A finder buzzer with its own cell hangs under the tail of a small quadcopter, so that a lost aircraft can be heard. Origin on the underside of the tail plate, midway between two screws; y rearward, mm.

- M2 screws at (±6, 0) pass up into the posts above. They also hold those posts, so they must stay tight for years.
- The buzzer's board is 14.2 x 25.2 x 0.8. A 2 mm cell lies above it and needs 0.5 mm of room for foam.
- Below the board are a sounder 2.5 high toward the rear, and a button and a plug socket toward the front. Both must stay in reach.
- Looms run along both sides, 9 from the centre line.
- Flat ground is 9 below the plate, and grass is higher.
- 1,000 a year.

Depth decides the layout. Foam, cell and board take 3.3 mm and the sounder 2.5 mm more. A 1.2 mm floor below that, with 0.2 mm of air, brings the cage to 7.2 mm, which leaves 1.8 mm to the ground. The tail plate itself closes the top.

The cage is 17 mm wide and its lugs are 17.8 mm across, so it passes between the looms, at the lugs with only 0.1 mm a side. The board is taped to a 0.8 mm ledge along each side.

Only the rear is a closed cage, round the sounder. The front 12.7 mm is a shallow frame 4.3 mm deep, so a finger reaches the button and the plug goes straight in. Sound leaves by three slots in the floor and by the open front.

It is printed in PA12 powder. Nylon creeps under a screw, so the 3 mm lugs have 3.12 mm holes for pressed-in 3.2 mm brass bushes, which take the clamping force.

The model, in CadQuery:

```python
"""Buzzer seat. A cage that the tail plate closes; z = 0 lies against the plate. Its front is a shallow frame, which leaves button and socket free."""

import cadquery as cq

REAR_POST = (6, 68.5)
SEAT_WALL = 1.2
MODULE_T = 0.8
BUZZER_SEAT, BUZZER_Y, BUZZER_LUG_T, BUZZER_LUG_W, BUZZER_LEDGE, BUZZER_OPEN = (17, 28, 7.2), -17.2, 3, 5.8, 0.8, 12.7      # under the tail
CELL = (14, 25, 2)
CELL_ROOM = 0.5
BUZZER_BOARD = CELL_ROOM + CELL[2] + MODULE_T                   # from the tail plate to the board's underside
BUSH_D = 3.2
SH_H = 2.9


def pair(x, y):
    return [(x, y), (-x, y)]


w, length, h = BUZZER_SEAT
posts, front = pair(REAR_POST[0], 0), BUZZER_Y - length / 2

seat = (
    cq.Workplane("XY", origin=(0, BUZZER_Y, 0))
    .rect(w, length)
    .extrude(-h)
    .edges("|Z")
    .fillet(1.5)
)
lugs = (
    cq.Workplane("XY")
    .pushPoints([(x, -2) for x, _ in posts])
    .slot2D(4 + BUZZER_LUG_W, BUZZER_LUG_W, 90)
    .extrude(-BUZZER_LUG_T)
    .cut(cq.Workplane("XY").pushPoints(posts).circle(BUSH_D / 2 - 0.04).extrude(-BUZZER_LUG_T))
)
seat = seat.union(lugs)

pocket = (
    cq.Workplane("XY", origin=(0, BUZZER_Y, 0))
    .rect(w - 2 * SEAT_WALL, length - 2 * SEAT_WALL)
    .extrude(-BUZZER_BOARD)
    .edges("|Z")
    .fillet(0.4)
)
seat = seat.cut(pocket)

# the board is taped to a ledge along each side
well = (
    cq.Workplane("XY", origin=(0, BUZZER_Y, 0))
    .rect(w - 2 * SEAT_WALL - 2 * BUZZER_LEDGE, length - 2 * SEAT_WALL)
    .extrude(SEAT_WALL - h)
)
seat = seat.cut(well)

opening = (
    cq.Workplane("XY", origin=(0, front, -BUZZER_BOARD - 1))
    .rect(2 * w, 2 * BUZZER_OPEN)
    .extrude(-h)
)
seat = seat.cut(opening)

# the sound leaves here and by the open front
slots = (
    cq.Workplane("XY", origin=(0, BUZZER_Y + 6, -h))
    .rarray(1, 4, 1, 3)
    .rect(w - 5, 2.2)
    .extrude(SEAT_WALL)
    .edges("|Z")
    .fillet(0.8)
)
seat = seat.cut(slots)

# the plug's way in
plug = cq.Workplane("XY", origin=(0, front, -BUZZER_BOARD - SH_H / 2)).box(6, 2 * SEAT_WALL + 0.2, SH_H + 0.6)
seat = seat.cut(plug)

result = seat
```
